Wanted: the repeating sheet of a two-phase stepper motor's stator, 790,000 a year. The sheet that closes each stack is a separate piece.

Positions are from the motor's axis.
- Rotor: 47 across, 50 teeth, with a gap of 0.1 a side. Eight poles, alternately of phase A and B, the first on x.
- Each pole gets 20 turns of 0.92 wire (over the enamel) at 4.75 A. A 2.4 winding needle must enter the slot with 0.2 a side after a 0.13 insulating coat.
- End castings: 85.85 square, corners recessed to walls 29 from the axis, radii 5 inside and 3 outside. The sheets form the body's outside between them.
- Four M4 tie screws at (24.5, 38.8) and every 90 degrees.
- Sheets must locate on one another without loose pins.
- Low detent torque; field at about 830 Hz in steady running, and up to 1,775 Hz.

Hundreds of thousands of identical sheets call for a progressive die. I use 0.5 mm M400-50A.

The bore is 47.2 once the stack is honed. The die punches it at 47.1, with the teeth's flanks carried on inward. A sheet punched at 47.2 would leave nothing to hone: taking 0.05 a side from it would widen the gap from 0.1 to 0.15. The closing sheet is honed with the others, so I ask its designer for the same 47.1. Each pole has six teeth, 1.15 wide once honed and 6.9 degrees apart instead of the rotor's 7.2. Each tooth is then 15 electrical degrees out of step with the next. At four times the tooth frequency, where detent torque arises, that is 60 degrees, and six such pulls cancel. It costs about a tenth of the useful torque.

Six teeth add up to 6.9 of iron, so an 11 wide stem carries their flux with room for what enters beside them. The flux splits in the yoke, which needs half the stem; it is 6.

The slot's mouth is 3.17, or 2.91 with its coat, so the needle has 0.25 a side. Eight half-sheared pegs, 2.5 across and 0.25 high, enter pits in the next sheet. The tie holes are 4.5 and leave 5.6 of yoke inside them.

CAD program (CadQuery, mm):

```python
"""Stator lamination."""

from math import cos, degrees, hypot, radians, sin, sqrt, tan
import cadquery as cq

FRAME = 85.85
NOTCH, NOTCH_R, EDGE_R = 29, 5, 3  # the four long recesses: their walls' distance from the axis, inner and outer radius
TIE_AT = (24.5, 38.8)
TIE_HOLE = 4.5
HALF = FRAME / 2
SHEET = 0.5
POLES, POLE_TEETH, POLE_TOOTH_ANGLE = 8, 6, 6.9
ROTOR_D = 47
AIR_GAP = 0.1  # between a honed bore and a ground rim
HONE_STOCK = 0.05  # a side, left in the punched bore; BORE_D is the honed size
TOOTH_W = 1.15
TOOTH_FLANK = 15
STATOR_ROOT_R = 0.65
OVERCUT = 0.5
STEM_W, YOKE, SHOE_TIP_R, SHOE_ROOT, SLOT_R = 11, 6, 26, 27, 0.3  # the stem carries the flux of six saturated teeth
PEG_D, PEG_H, STATOR_PEG_AT = 2.5, 0.25, (38.8, 19)  # half-sheared pegs locate sheet on sheet
BORE_D = ROTOR_D + 2 * AIR_GAP
SLOT_BACK = HALF - YOKE
POLE_ANGLE = 360 / POLES
SHOE_ANGLE = (POLE_TEETH - 1) / 2 * POLE_TOOTH_ANGLE + degrees(TOOTH_W / BORE_D)


def turned(point, angle):
    """The point turned about the axis."""
    c, s = cos(radians(angle)), sin(radians(angle))
    return (point[0] * c - point[1] * s, point[0] * s + point[1] * c)


def four(point):
    return [turned(point, 90 * k) for k in range(4)]


TIES = four(TIE_AT)
STATOR_PEGS = four(STATOR_PEG_AT) + four((STATOR_PEG_AT[0], -STATOR_PEG_AT[1]))


def across_slot(point):
    """The point's mirror image on the next pole."""
    return turned((point[0], -point[1]), POLE_ANGLE)


def slot_corners():
    """A whole slot with its mouth into the bore."""
    mouth = turned((BORE_D / 2 - 2 * OVERCUT, 0), SHOE_ANGLE)
    tip = turned((SHOE_TIP_R, 0), SHOE_ANGLE)
    side = [mouth, tip, (SHOE_ROOT, STEM_W / 2), (SLOT_BACK, STEM_W / 2)]
    corner = (SLOT_BACK, SLOT_BACK * tan(radians(POLE_ANGLE / 2)))
    return side + [corner] + [across_slot(p) for p in side[::-1]]


def tooth_gap(radius, angle):
    """The gap between two teeth on +x that stand the angle apart."""
    half = radius * sin(radians(angle) / 2 - TOOTH_W / radius / 2)
    land, slope = sqrt(radius**2 - half**2), tan(radians(TOOTH_FLANK))
    mouth, flare = land - OVERCUT, half + OVERCUT * slope
    return [(mouth, -flare), (land + half / slope, 0), (mouth, flare)]


def around(tool, angles):
    """Copies of the tool turned about the axis."""
    return cq.Workplane().newObject([tool.val().rotate(cq.Vector(0, 0, 0), cq.Vector(0, 0, 1), a) for a in angles])


STATOR_GAP_ANGLES = [POLE_ANGLE * pole + POLE_TOOTH_ANGLE * (k - (POLE_TEETH - 2) / 2) for pole in range(POLES) for k in range(POLE_TEETH - 1)]
STATOR_GAP = tooth_gap(BORE_D / 2, POLE_TOOTH_ANGLE)

slot = (
    cq.Workplane("XY")
    .polyline(slot_corners())
    .close()
    .extrude(SHEET)
    .edges("|Z")
    .filter(lambda e: hypot(e.Center().x, e.Center().y) > BORE_D / 2)
    .fillet(SLOT_R)
)
gap = cq.Workplane("XY").polyline(STATOR_GAP).close().extrude(SHEET).edges("|Z").edges(">X").fillet(STATOR_ROOT_R)

# The body's section, a square with four recessed corners
bar = cq.Workplane("XY").rect(FRAME, 2 * NOTCH).extrude(SHEET).edges("|Z").fillet(EDGE_R)
sheet = (
    bar.union(bar.rotate((0, 0, 0), (0, 0, 1), 90))
    .edges("|Z")
    .filter(lambda e: hypot(e.Center().x, e.Center().y) < 1.5 * NOTCH)
    .fillet(NOTCH_R)
)
sheet = (
    sheet.cut(cq.Workplane("XY").circle(BORE_D / 2 - HONE_STOCK).extrude(SHEET))
    .cut(around(slot, [POLE_ANGLE * pole for pole in range(POLES)]))
    .cut(around(gap, STATOR_GAP_ANGLES))
    .cut(cq.Workplane("XY").pushPoints(TIES).circle(TIE_HOLE / 2).extrude(SHEET))
)

pegs = cq.Workplane("XY").pushPoints(STATOR_PEGS).circle(PEG_D / 2).extrude(PEG_H)

result = sheet.cut(pegs).union(pegs.translate((0, 0, SHEET)))
```
